A plastic tub tips between two steel rails, and each side needs a bearing that its bolt can be tightened on.

Measure from the rail's inner face. The rail is 2 mm steel with an 8.5 mm hole for an M8 bolt. The tub's wall lies from 3 to 7 mm and has a 16.5 mm hole. The bearing goes in from inside the tub, and a lock nut of 13 mm across flats tightens against it there. The tub must still turn freely through 83 degrees and must not slip off sideways.

Up to 500 N acts across the joint. Wet soil lies against it. Two per cart make 100,000 a year, and we cannot turn parts.

Tightening a bolt on plastic would either lock the tub or let the joint creep loose. A steel bush takes the clamping instead: rail, bush and nut become one stack, and the wall turns round it.

The body is 16 mm across, which leaves 0.5 mm in the tub's hole. On the 4 mm wall, 500 N gives 7.8 MPa. It is 8.5 mm long, so the flange stays 1.5 mm clear of the wall's inner face when the nut is tight. The flange, 22 mm by 2 mm, keeps the wall from slipping off and gives the nut a full seat. The bore is 8.5 mm for the bolt.

This short, headed shape is cold formed from C10C wire without turning, then zinc plated against the wet soil.

The model, in FreeCAD:

```python
"""Pivot bush. Its bolt clamps it to the rail, at z = 0, steel on steel; the tub's wall turns on it, free under the flange."""

import FreeCAD as App
import Part
from FreeCAD import Vector

M8_HOLE = 8.5
PIVOT_D = 16
PIVOT_L = 8.5
PIVOT_FLANGE = 22
PIVOT_T = 2

body = Part.makeCylinder(PIVOT_D / 2, PIVOT_L)
flange = Part.makeCylinder(PIVOT_FLANGE / 2, PIVOT_T, Vector(0, 0, PIVOT_L))
bore = Part.makeCylinder(M8_HOLE / 2, PIVOT_L + PIVOT_T + 2, Vector(0, 0, -1))

result = body.fuse(flange).cut(bore).removeSplitter()
Part.show(result)
```
